- Takes drive from a motor's pinion and passes it on, slower, to the next wheel of a toy's gearbox.
- Turns freely on a 1.5 mm hardened steel pin. Datum: a fixed thrust face, 3.5 mm across, on the pin's axis. The next part on that axis starts at 3.35 mm.
- Driving pinion: nylon, 9 teeth, module 0.3, 20°, shift +0.4, centres 7.05 mm, from 0.25 to 1.45 mm. Stage ratio 38:9.
- Driven wheel: nylon, 23 teeth, same module, shift -0.4, centres 5.25 mm, from 1.75 to 2.95 mm. Stage ratio 23:12.
- A cover's roof lies at 1.7 mm, with an 8.7 mm opening on the axis.
- 2,800 rpm, up to 1.4 mN m, both directions, greased.
- 200,000 a year.

Wheel and pinion are one moulding, which saves a joint between them. Acetal slides well on a steel pin and pairs with both nylon gears.

The wheel has 38 teeth and is 1.2 mm wide, which keeps it under the roof. The pinion's 12 teeth run on to 3.1 mm in all, across the full width of the driven wheel, and leave 0.25 mm of end float. The pinion's force is 1.4 / 1.8 = 0.8 N. With an assumed form factor of 0.3, its teeth see 0.8 / (1.2 × 0.3 × 0.3) = 7 MPa.

The bore is 1.6 mm, so the pin has 0.1 mm of play, and 0.7 mm of wall stays under the pinion's teeth. The gate sits in a well 0.4 mm deep in the wheel's flat face, just outside the thrust face, so its stub cannot rub.

The model, in build123d:

```python
"""First gear."""

import math
from build123d import *

LEAD = 0.3  # lead-in chamfers
MODULE, PRESSURE_ANGLE, SHIFT, BACKLASH = 0.3, 20, 0.4, 0.05
PINION_TOOTH, WHEEL_TOOTH = (1, 1.4), (1.2, 1.25)  # addendum and dedendum in modules: long, for a contact ratio of 1.55, and of 1.1 with all play in the bores taken up
STAGES = [(9, 38), (12, 23), (9, 26)]  # the first and the last wheel are on the axle's line
FACE_W = 1.2
GATE_WELL_D, GATE_WELL_H, GATE_RADII = 1.3, 0.4, (2.4, 2, 2.2)
FIRST_X = 8.75
OUTPUT_X = 12.05
FIRST_FLOAT = 0.2
AXLE_PIN_D = 1.5
PIN_PLAY = 0.1


def polar(r, degrees):
    return r * math.cos(math.radians(degrees)), r * math.sin(math.radians(degrees))


def tip_radius(count, shift):
    return MODULE * (count / 2 + shift + (PINION_TOOTH if shift > 0 else WHEEL_TOOTH)[0])


def profile(points, plane=Plane.XZ):
    """A closed outline through (radius, height) points, to be revolved."""
    with BuildSketch(plane) as sketch:
        with BuildLine():
            Polyline(*points, close=True)
        make_face()
    return sketch.sketch


def teeth(count, shift, z=0):
    """Involute spur teeth, the first one on the x axis; the backlash comes off the wheels."""
    alpha = math.radians(PRESSURE_ANGLE)
    pitch_r = MODULE * count / 2
    dedendum, thinner = (PINION_TOOTH[1], 0) if shift > 0 else (WHEEL_TOOTH[1], BACKLASH / 2 / pitch_r)
    base_r, root_r, tip_r = pitch_r * math.cos(alpha), pitch_r + MODULE * (shift - dedendum), tip_radius(count, shift)

    def half_angle(r):
        a = math.acos(base_r / max(r, base_r))
        return math.degrees((math.pi / 2 + 2 * shift * math.tan(alpha)) / count - thinner + math.tan(alpha) - alpha - math.tan(a) + a)

    radii = [root_r + (tip_r - root_r) * k / 4 for k in range(5)]
    with BuildSketch(Plane.XY.offset(z)) as sketch:
        with BuildLine():
            for k in range(count):
                mid, step = 360 * k / count, 360 / count
                rising, falling = ([polar(r, mid + hand * half_angle(r)) for r in radii] for hand in (-1, 1))
                Spline(*rising)
                Line(rising[-1], falling[-1])
                Spline(*falling[::-1])
                Line(falling[0], polar(root_r, mid + step - half_angle(root_r)))
        make_face()
    return sketch.sketch


def turned(place, points):
    """A solid of revolution about an axis along z, through (radius, height) points."""
    with BuildPart() as solid:
        revolve(Pos(*place) * profile(points), Axis((*place, 0), (0, 0, 1)))
    return solid.part


def bore(diameter, mouth, end, lead=LEAD, place=(0, 0)):
    """A hole along z, chamfered at its mouth."""
    r, way = diameter / 2, math.copysign(1, end - mouth)
    return turned(place, [(0, mouth), (r + lead, mouth), (r, mouth + way * lead), (r, end), (0, end)])


def post(diameter, foot, top, lead=LEAD, place=(0, 0)):
    """A peg or boss along z, chamfered at its top."""
    r, way = diameter / 2, math.copysign(1, top - foot)
    return turned(place, [(0, foot), (r, foot), (r, top - way * lead), (r - lead, top), (0, top)])


def gate_well(stage):
    return post(GATE_WELL_D, 0, GATE_WELL_H, 0.1, (GATE_RADII[stage], 0))


stage = 0
length = OUTPUT_X - FIRST_FLOAT - FIRST_X
pin = AXLE_PIN_D

with BuildPart() as gear:
    extrude(teeth(STAGES[stage][1], -SHIFT), FACE_W)
    extrude(teeth(STAGES[stage + 1][0], SHIFT, FACE_W), length - FACE_W)
    add(bore(pin + PIN_PLAY, 0, length, 0.2), mode=Mode.SUBTRACT)
    add(gate_well(stage), mode=Mode.SUBTRACT)

result = gear.part
```
